Between hip and knee, the right thigh of a walking robot needs a shell that links an inner frame to the knee and gives the leg its front. The datum is the thigh's turning axis at the hip link's underside, x toward the robot's left, y back, z up. The frame fills x = -40 to 22, y = -36 to 17.5 and z = -31 to -7.3, and takes screws on both sides at (y, z) = (-27, -11) and (14, -25.5). Its front corners draw in by 0.4 mm a side over 5 mm. At its outer rear corner a cable eye reaches out to x = -52, beside the wall from y = 15 back, at z = -13 to -7.3. Its servo's case hangs down to z = -49.7, within x = -30.3 to 10.1 and y = -10 to 10. The knee axis runs along x through y = 5, z = -70. On it a 20 mm servo horn with four M3 threads on a 14 mm circle shows its face at x = -36, and an 11 mm pivot journal is free for a cheek between x = 19.2 and 25.6. The shin swings back 90° between the two, and carries an ankle crank through the plane of the pivot's cheek: 36 mm across, from x = 17.5 to 37, its centre 29 mm below the knee axis when the leg is straight. The knee servo stalls at 3.2 N m. Make five a year; the front is what the audience sees.

The front must look clean and the knee wants support on both sides, so plate and fork are one piece. It is printed in PETG with the front plate on the bed, which gives that face its smoothness. The tabs below the plate start 1 mm above the bed and run out 14 mm, so they need support, as do the cheeks' round ends. Support leaves the tabs' fronts rough, in the audience's sight, so the 1 mm step must go: flush with the plate, they lie on the bed too and come out as smooth.

The side walls are 3 mm thick, and the plate is 2 mm inside a 3 mm rim. Windows lighten the walls, and a small ledge on each carries the frame's underside. The walls stand 62 mm apart, just the frame's width, and spring where it comes out wider; its drawn-in front corners keep off the stiff ones beside the plate.

The horn's cheek is 7 mm thick, with the screw heads sunk 2 mm. A saddle and a 20.3 mm recess centre it on the horn. Its four holes are drilled to 3.1 mm, so the screws take the torque: 3.2 / (4 × 0.007) = 114 N each, or 7.6 MPa on 3 × 5 mm.

The other cheek, from x = 20 to 25, has an 11.5 mm bore for the journal, 0.25 a side. It leaves 0.8 and 0.6 mm of end room, which takes up the tolerance of servo and prints. Its round end has a radius of 9.5 mm, so the ankle crank passes it with 29 - 18 - 9.5 = 1.5 mm to spare.

The part in CadQuery (millimetres):

```python
"""Thigh cover right."""

import cadquery as cq

PLAY = 0.25  # a side, where pieces run or slide
SNUG = 0.15  # a side, round a horn that a recess centres
CLOSE = 0.1  # on the diameter of a screw that is also a dowel or a pivot; its hole is drilled after printing
LEAD_IN = 0.4
WALL = 2
SCREW_PLAY = 0.35
HORN_SCREW_D, HORN_SCREW_LENGTH, HORN_SCREW_HEAD = 3, 8, 5.7  # ISO7380 M3x8
CAP_SCREW_D = 3  # thread-forming socket cap screw DIN 7500 E, M3 x 10
THIGH_SCREW_D = 2.9  # TAPPING 2.9x9.5
SERVO_HORN = 17  # height of a standard servo's horn face over its ears' underside
HORN_D, HORN_T, HORN_CIRCLE = 20, 3, 14  # 25T disc horn, four M3 holes
HORN_PILOT = 1.5
LINK_T = 5
CAP_JOURNAL = 11
THIGH_W, THIGH_FRONT, THIGH_REAR, THIGH_TOP, THIGH_FLOOR = (-25, 43), -39, 13, -5, -46.5
THIGH_T, THIGH_PLATE_END, THIGH_SEAM = 3, -61, -33
FRAME_FLOOR = -31
FRAME_REAR = 17.5
KNEE_AT = (9, 5, -70)
KNEE_TABS, KNEE_TAB_END, KNEE_TAB_BACK = (((28, THIGH_W[1]), -73), ((THIGH_W[0], -18.5), -75)), -75, 1
THIGH_WINDOWS = [[(-31, -36), (-5, -36), (3, -44), (-13, -63), (-31, -63)], [(-20, -11), (7, -11), (7, -19), (-1, -27), (-31, -27), (-31, -20)]]
THIGH_POCKET = ((-16, 34), (THIGH_FRONT + WALL, THIGH_FRONT + THIGH_T), (-55, -10))  # behind the plate, inside a rim
KNEE_R_OUT, KNEE_R_IN = 12, 9.5
THIGH_SCREW_AT = [(-27, -11), (14, -25.5)]
SHIN_HALF = 10
FRAME_W, FRAME_FRONT = (THIGH_W[0] + THIGH_T, THIGH_W[1] - THIGH_T), THIGH_FRONT + THIGH_T


def block(x, y, z):
    """A box between the given pairs of x, y and z."""
    size = [abs(a - b) for a, b in (x, y, z)]
    return cq.Workplane("XY").box(*size, centered=False).translate((min(x), min(y), min(z)))


def prism(outline, span):
    """An outline in y and z, drawn along x through span."""
    return cq.Workplane("YZ", origin=(min(span), 0, 0)).polyline(outline).close().extrude(abs(span[1] - span[0]))


def bore(x, d, depth):
    """A round hole on the knee's axis, from x; its mouth is chamfered."""
    start = (x, *knee)
    hole = cq.Workplane("YZ", origin=start).circle(d / 2).extrude(depth)
    mouth = cq.Solid.makeCone(d / 2 + LEAD_IN, d / 2, LEAD_IN, cq.Vector(*start), cq.Vector(1, 0, 0))
    return hole.union(cq.Workplane(obj=mouth))


# The thigh's front plate; its cheeks are the knee's fork.
inner, outer = THIGH_W
knee, horn = KNEE_AT[1:], KNEE_AT[0] + SHIN_HALF + SERVO_HORN

cover = prism(
    [(THIGH_FRONT, THIGH_TOP), (THIGH_REAR, THIGH_TOP), (THIGH_REAR, -16), (FRAME_REAR + 0.5, -22),
     (FRAME_REAR + 0.5, -29), (THIGH_REAR, -35), (THIGH_REAR, THIGH_FLOOR), (THIGH_FRONT, THIGH_FLOOR)],
    THIGH_W,
).union(block(THIGH_W, (THIGH_FRONT, FRAME_FRONT), (THIGH_PLATE_END, THIGH_FLOOR)))

for (span, end), cheek, r in zip(KNEE_TABS, ((horn, outer), (inner, inner + LINK_T)), (KNEE_R_OUT, KNEE_R_IN)):
    outline = [(THIGH_FRONT, THIGH_FLOOR), (THIGH_REAR, THIGH_FLOOR), (knee[0] + r, knee[1]), (knee[0], knee[1] - 5), (THIGH_FRONT, KNEE_TAB_END)]
    cover = (
        cover.union(prism(outline, cheek))
        .union(cq.Workplane("YZ", origin=(cheek[0], *knee)).circle(r).extrude(cheek[1] - cheek[0]))
        .union(block(span, (THIGH_FRONT, THIGH_FRONT + 6), (end, THIGH_FLOOR)))
    )

cover = (
    cover.cut(block(FRAME_W, (FRAME_FRONT, FRAME_REAR + 1), (THIGH_FLOOR, THIGH_TOP)))
    .cut(block(*THIGH_POCKET))
    .union(block((horn - HORN_PILOT, horn), (knee[0] - 10, knee[0] + 10), (knee[1] + 5, knee[1] + 13)))  # a saddle on the knee horn
    .cut(bore(horn - HORN_PILOT, HORN_D + 2 * SNUG, HORN_PILOT))  # the recess that centres the cheek on the horn
)

for x, way in ((inner, 1), (outer, -1)):
    cover = cover.union(block((x, x + way * (THIGH_T + 1.5)), (-THIGH_REAR, THIGH_REAR), (FRAME_FLOOR - WALL, FRAME_FLOOR)))  # the frame's ledge
    for window in THIGH_WINDOWS:
        cover = cover.cut(prism(window, (x, x + way * 8)))
    # the plate's upright edges are broken
    cover = cover.cut(
        cq.Workplane("XY", origin=(0, 0, THIGH_PLATE_END))
        .polyline([(x, THIGH_FRONT), (x + way, THIGH_FRONT), (x, THIGH_FRONT + 1)])
        .close()
        .extrude(THIGH_TOP - THIGH_PLATE_END)
    )

cover = (
    cover.cut(block(THIGH_W, (THIGH_FRONT, THIGH_FRONT + KNEE_TAB_BACK), (KNEE_TAB_END, THIGH_PLATE_END)))  # the tabs stand back from the plate
    .cut(prism([(THIGH_FRONT, THIGH_SEAM - 0.4), (THIGH_FRONT + 0.4, THIGH_SEAM), (THIGH_FRONT, THIGH_SEAM + 0.4)], THIGH_W))
    .cut(bore(inner, CAP_JOURNAL + 2 * PLAY, LINK_T))
)

# Four screws in close holes: they are the dowels that clock a piece on its horn, and bear the torque in shear.
grip = HORN_SCREW_LENGTH - HORN_T
for x, d, depth in ((horn, HORN_SCREW_D + CLOSE, grip), (horn + grip, HORN_SCREW_HEAD + 0.6, 2)):
    cover = cover.cut(
        cq.Workplane("YZ", origin=(x, *knee)).polarArray(HORN_CIRCLE / 2, 45, 360, 4).circle(d / 2).extrude(depth)
    )

for x, d in ((inner, CAP_SCREW_D), (outer - THIGH_T, THIGH_SCREW_D)):
    cover = cover.cut(
        cq.Workplane("YZ", origin=(x, 0, 0)).pushPoints(THIGH_SCREW_AT).circle((d + SCREW_PLAY) / 2).extrude(THIGH_T)
    )

result = cover.mirror("YZ")
```
